Users of a mower hang flags and marker boards on its front corners, each by one M8 bolt, and this piece gives that bolt a place on the outside of the 4 mm steel side plate. Taking the plate's outer face as datum, the bolt passes square through a face 30 mm out, and a nut and spanner must reach the back of that face without access from inside the machine. The accessory may pull or push with 200 N in any direction; the place is wet and muddy, and the yearly need is 1,000.

The bolt needs a face that stands off the plate with a free way behind it. A U of 3 mm S235 does this in one piece: laser cut, two bends, its legs' edges welded to the plate, coated with the frame.

It's 48 mm wide and 45 mm high, and stands 30 mm out. Behind the face remain 27 mm of depth and 42 mm between the legs, open above and below, so a 13 mm spanner gets to the nut and mud falls through. The hole is 9 mm, in the middle of the face.

The weakest direction is along the machine, where the legs bend about their 3 mm thickness. If each takes half of 200 N as a plain cantilever, its root sees 100 × 28.5 / (45 × 3² / 6) = 42 N/mm². A single bent tab would carry all of it on one leg and twist as well.

The part in OpenSCAD (millimetres):

```openscad
// Corner bracket.

$fn = 96;

CLEAR_8 = 9;  // clearance hole

CORNER_W = 48;
CORNER_H = 45;
CORNER_OUT = 30;
CORNER_T = 3;

eps = 0.01;

// Round hole along x, reach deep to both sides of the YZ plane.
module hole(d, reach = 50) {
    rotate([0, 90, 0])
        cylinder(d = d, h = 2 * reach, center = true);
}

// Rounded rectangle that runs from behind the open end to the web.
module outline(out, width, r) {
    offset(r = r)
        offset(delta = -r)
            translate([-CORNER_OUT, -width / 2])
                square([CORNER_OUT + out, width]);
}

// Section of a bent sheet: t is its thickness, r is the inside radius.
module folded(t, r) {
    intersection() {
        difference() {
            outline(CORNER_OUT, CORNER_W, r + t);
            outline(CORNER_OUT - t, CORNER_W - 2 * t, r);
        }
        // the legs end at x = 0
        translate([0, -CORNER_W / 2 - eps])
            square([CORNER_OUT + eps, CORNER_W + 2 * eps]);
    }
}

module corner_bracket() {
    difference() {
        linear_extrude(height = CORNER_H, center = true)
            folded(CORNER_T, CORNER_T);
        hole(CLEAR_8);
    }
}

corner_bracket();
```
